The carrier joins a sewer crawler's camera head to its lift and houses electronics and two forward lamps. Datum: centre of the front face on the roll axis; x left, y back, z up, in mm. Pivots are 8 mm with M6 ends: lower at y 11, z −8, for arms at x ±30.5 to ±36.5; upper at y 39, z 17, for arms from x ±38.4. The head joins the front by four M3 screws at x ±26.5, z 25 and −39.5, and dowels at x ±26.5, z −20. Inside lie a 16 mm motor at z −23.2, ending at y 63, and a 36 × 46 board at z 11.5. Their bracket, 3 thick, spans x ±20 and z −32 to 22 at the front, with screw heads to y 5.5; a slip ring's two screws at x ±9, z 0 reach y 7.5. A 100 N gas spring acts at x 23.7, y 46, z −10; an M8 × 1 socket enters from below at x −22, y 56. Snags put 120 N on the head, 130 ahead of the lower pivots. It holds 1 bar of gas, 10 m under water; 150 yearly.

The pivots, joint face and gas-tight room must keep their places to each other, so I mill one piece of 6061 and anodise it. At 150 a year it needs no die.

The room is a T: wide above for the board, narrow below for the motor. It is 65 deep and milled from the front, which leaves one joint to seal besides the socket and the wire holes. Corners of 7.2 let a 14 mm cutter reach the floor. The top wall, 5 thick over 41, sees 0.75 × 0.1 × (41/5)² = 5 MPa.

An arch 116 wide and 25 deep surrounds the front and holds the lamps at x ±42. Its legs also stand outside the lower arms, which run in slots 7.5 wide, so each lower pivot is held on both sides. That matters because a snag gives 120 × 0.13 = 15.6 N m at the pivots.

Each lamp's wire hole slants into the board room. It starts on the flank of a milled vee, where the drill meets the metal squarely.

CAD program (CadQuery, mm):

```python
"""Carrier."""

import math
import cadquery as cq

X, Y, Z = cq.Vector(1, 0, 0), cq.Vector(0, 1, 0), cq.Vector(0, 0, 1)
BOTH = (1, -1)
PITCH = {2: 0.4, 2.5: 0.45, 3: 0.5, 4: 0.7, 5: 0.8, 6: 1, 8: 1.25}
CLEARANCE = {2: 2.4, 2.5: 2.9, 3: 3.4, 4: 4.5, 5: 5.5, 8: 9}
ROOT_R = 4.2  # inside corners at the root of posts and bosses
UPPER_PIVOT = (28, 25)
POST_HALF = 37
SHOULDER_HALF = 29.5
ARM_T = 6
LOWER_X = 30.5
SLOT_LEAN = 60
PIVOT_D = 8
STRUT_BOSS = 20.5
LOWER_PIN = (11, -8)
UPPER_PIN = (LOWER_PIN[0] + UPPER_PIVOT[0], LOWER_PIN[1] + UPPER_PIVOT[1])
ARCH_T, ARCH_EDGE, ARCH_SLOT_TOP = 25, 4, 4
ARCH = [(48, -43, 6), (58, -20, 40), (58, 16, 26), (38, 38, 30)]
ARCH_LAMP, ARCH_LAMP_LEAN, ARCH_PIN_SEAT = (42, 13.5), 58, 45.3
WIRE_VEE, WIRE_VEE_DEPTH, WIRE_VEE_L = (40.6, 12), 2, 2.8  # under each arch lamp; its flank is the spot face of the slanted wire hole
ARCH_WIRE_RISE, ARCH_WIRE_L = 8.5, 29
ARCH_DIMPLE, ARCH_DIMPLE_FLOOR = (12, -27), 52
JOINT_HALF, JOINT_TOP, JOINT_BOTTOM = SHOULDER_HALF, 28, -43
JOINT_ROOM, JOINT_DEPTH = (-20.5, 20.5, -37, 23, 6), 6.5
JOINT_SCREWS, JOINT_DOWELS = [(s * 26.5, z) for s in BOTH for z in (25, -39.5)], [(s * 26.5, -20) for s in BOTH]
CARRIER_L, CARRIER_WAIST, KEEL_HALF, KEEL_BOTTOM = 69, 2.5, 13.5, -36
CARRIER_ROOM, CARRIER_CORNER = 65, 7.2  # room of the roll motor and the head board
STRUT_HEAD, HEAD_SOCKET = (46, -10), (-22, 56)
SHELF_Z = 8
LAMP_L = 21
LAMP_R = 5
LAMP_DEPTH = 6
WINDOW_T = 2
WINDOW_LEDGE = 0.9
GLUE_GAP = 0.5
WIRE_HOLE_D = 2.5


def at(point, way=Z, turn=0):
    """A plane whose z points along way."""
    way = way.normalized()
    across = Y if abs(way.x) > 0.99 else (X - way * way.x).normalized()
    return cq.Plane(cq.Vector(point), across, way).rotated((0, 0, turn))


def outline(corners):
    """A polygon of (u, v) or (u, v, corner radius)."""
    turns = []
    for before, (u, v, *r), after in zip([corners[-1], *corners], corners, [*corners[1:], corners[0]]):
        here = cq.Vector(u, v)
        back, on = ((cq.Vector(*p[:2]) - here).normalized() for p in (before, after))
        half = back.getAngle(on) / 2
        r = r[0] if r else 0
        turns.append((here + back * (r / math.tan(half)), here + (back + on).normalized() * (r / math.sin(half) - r), here + on * (r / math.tan(half))))
    edges = []
    for (start, middle, end), following in zip(turns, [*turns[1:], turns[0]]):
        if (end - start).Length > 1e-6:
            edges.append(cq.Edge.makeThreePointArc(start, middle, end))
        if (following[0] - end).Length > 1e-6:
            edges.append(cq.Edge.makeLine(end, following[0]))
    return cq.Sketch().face(cq.Wire.assembleEdges(edges))


def rounded(u0, u1, v0, v1, r=0):
    return outline([(u0, v0, r), (u1, v0, r), (u1, v1, r), (u0, v1, r)])


def stadium(centre, length, r, angle=0):
    return cq.Sketch().push([centre]).slot(length, 2 * r, angle)


def disc(centre, d):
    return cq.Sketch().push([centre]).circle(d / 2)


def mirrored(half):
    """The corners of a right half, followed by those of the left."""
    return [*half, *((-u, *rest) for u, *rest in reversed(half))]


def slab(sketch, way, start, end):
    """Extrudes a sketch along X (drawn in y, z) or Y (in x, z)."""
    if way == X:
        return cq.Workplane("YZ", origin=(start, 0, 0)).placeSketch(sketch).extrude(end - start)
    return cq.Workplane("XZ", origin=(0, start, 0)).placeSketch(sketch).extrude(start - end)


def hole(points, way, steps, point=False):
    """Holes from points on a face that looks along way: (diameter, depth) steps, a drill point."""
    profile = [(0, 0)]
    for (d, end), start in zip(steps, [0, *(depth for _, depth in steps)]):
        profile += [(d / 2, -start), (d / 2, -end)]
    profile.append((0, -end - point * d / 2 / math.tan(math.radians(59))))
    tool = cq.Workplane("XZ").polyline(profile).close().revolve(360, (0, 0, 0), (0, 1, 0)).val()
    return cq.Compound.makeCompound([tool.moved(cq.Location(at(p, way))) for p in points])


def tapped(points, way, d, engaged, pitch=None, then=()):
    """Tapped holes for screws that engage so far."""
    pitch = pitch or PITCH[d]
    depth = round(engaged + 1.55 * pitch, 1)
    core = (round(d - pitch - 0.001, 1), round(depth + 1.6 * pitch + 0.05, 1))
    return hole(points, way, [(d, depth), core, *then], point=not then)


def reamed(points, way, d, depth):
    return hole(points, way, [(d, depth), (round(d - 0.2, 1), depth + 0.7)], point=True)


def wire_vee_place(s):
    """On the floor of an arch lamp's recess; the vee runs along this place's own y, 8.5 degrees off the part's z."""
    return at((s * WIRE_VEE[0], LAMP_DEPTH, WIRE_VEE[1]), -Y, -s * ARCH_WIRE_RISE)


def wire_vee():
    """A groove of 90 degrees with round ends, under z = 0."""
    deep, half = WIRE_VEE_DEPTH, WIRE_VEE_L / 2
    vee = slab(outline([(-deep, 0), (0, -deep), (deep, 0)]), Y, -half, half)
    for e in BOTH:
        vee = vee.union(
            cq.Workplane("XZ", origin=(0, e * half, 0))
            .polyline([(0, 0), (0, -deep), (e * deep, 0)])
            .close()
            .revolve(180, (0, 0, 0), (0, 1, 0))
        )
    return vee.val()


def arch_wire(s):
    """Where the wire hole of an arch lamp starts, square on the vee's inner flank, and the way it runs to the board room."""
    place = wire_vee_place(s)
    mouth = place.toWorldCoords((-s * WIRE_VEE_DEPTH / 2, 0, -WIRE_VEE_DEPTH / 2))
    return mouth, (mouth - place.origin).normalized()


leg = LOWER_X + ARM_T + 0.5
part = slab(outline(mirrored(ARCH)), Y, 0, ARCH_T).faces("<Y or >Y").edges().fillet(ARCH_EDGE)
part = part.cut(slab(rounded(-leg, leg, JOINT_BOTTOM - 1, ARCH_SLOT_TOP), Y, 0, ARCH_T))
part = part.union(slab(rounded(-JOINT_HALF, JOINT_HALF, JOINT_BOTTOM, JOINT_TOP, 2), Y, 0, ARCH_T))
for s in BOTH:
    part = part.cut(slab(disc((s * (leg + JOINT_HALF) / 2, ARCH_SLOT_TOP), leg - JOINT_HALF), Y, 0, ARCH_T))
keel = [(KEEL_HALF, KEEL_BOTTOM, 5), (KEEL_HALF, CARRIER_WAIST), (JOINT_HALF, CARRIER_WAIST), (JOINT_HALF, JOINT_TOP, 2)]
part = part.union(slab(outline(mirrored(keel)), Y, ARCH_T, CARRIER_L))
part = part.union(slab(disc(UPPER_PIN, 14), X, -POST_HALF, POST_HALF))
for z, start, end in ((CARRIER_WAIST, -JOINT_HALF, JOINT_HALF), (STRUT_HEAD[1] - 6, 0, STRUT_BOSS)):
    web = [(ARCH_T - 1, z - 5), (ARCH_T, z - 5), (ARCH_T, z, ROOT_R), (CARRIER_L, z), (CARRIER_L, CARRIER_WAIST + 1), (ARCH_T - 1, CARRIER_WAIST + 1)]
    part = part.union(slab(outline(web), X, start, end))
part = part.cut(slab(rounded(*JOINT_ROOM), Y, 0, JOINT_DEPTH))
part = part.cut(slab(rounded(-12.5, 12.5, -6, 10, 4.2), Y, 0, JOINT_DEPTH + 2))  # screws of the slip ring
r = CARRIER_CORNER
room = [(9.5, -32.5, r), (9.5, SHELF_Z - 0.5, 1), (JOINT_ROOM[1], SHELF_Z - 0.5, r), (JOINT_ROOM[1], JOINT_ROOM[3], r)]
part = part.cut(slab(outline(mirrored(room)), Y, 0, CARRIER_ROOM))
for x, z in JOINT_SCREWS[::2]:
    part = part.cut(slab(stadium((x, z + 5), 10, ROOT_R, 90), Y, ARCH_T, CARRIER_L))  # way of the upper screws and their driver
part = part.cut(hole([(x, ARCH_T, z) for x, z in JOINT_SCREWS], Y, [(CLEARANCE[3], ARCH_T)]))

# the first dowel locates, the second has play and only clocks
locating, clocking = [(x, 0, z) for x, z in JOINT_DOWELS]
part = part.cut(reamed([locating], -Y, 3 + 0.03, 4.5))
part = part.cut(hole([clocking], -Y, [(3 + 0.1, 4.5)], point=True))

for s in BOTH:
    # the recess of a lamp board and the seat of its window
    centre, angle = (s * ARCH_LAMP[0], ARCH_LAMP[1]), s * (180 - ARCH_LAMP_LEAN)
    part = part.cut(slab(stadium(centre, LAMP_L, LAMP_R + WINDOW_LEDGE + GLUE_GAP, angle), Y, 0, WINDOW_T))
    part = part.cut(slab(stadium(centre, LAMP_L, LAMP_R, angle), Y, 0, LAMP_DEPTH))
    part = part.cut(slab(stadium(ARCH_DIMPLE, 5, 2.5, 180 - SLOT_LEAN), X, s * ARCH_DIMPLE_FLOOR, s * ARCH[1][0]))
    part = part.cut(wire_vee().moved(cq.Location(wire_vee_place(s))))
    mouth, way = arch_wire(s)
    part = part.cut(hole([mouth], -way, [(WIRE_HOLE_D, ARCH_WIRE_L)], point=True))
    part = part.cut(hole([(s * ARCH[1][0], *LOWER_PIN)], X * s, [(13.5, ARCH[1][0] - ARCH_PIN_SEAT), (PIVOT_D + 0.1, ARCH[1][0] - leg)]))
    part = part.cut(tapped([(s * JOINT_HALF, *LOWER_PIN)], X * s, 6, 11))
    part = part.cut(tapped([(s * POST_HALF, *UPPER_PIN)], X * s, 6, 8))
part = part.cut(tapped([(STRUT_BOSS, *STRUT_HEAD)], X, 4, 6))
part = part.cut(tapped([(*HEAD_SOCKET, CARRIER_WAIST)], -Z, 8, 5, pitch=1, then=[(6.5, 16)]))

result = part
```
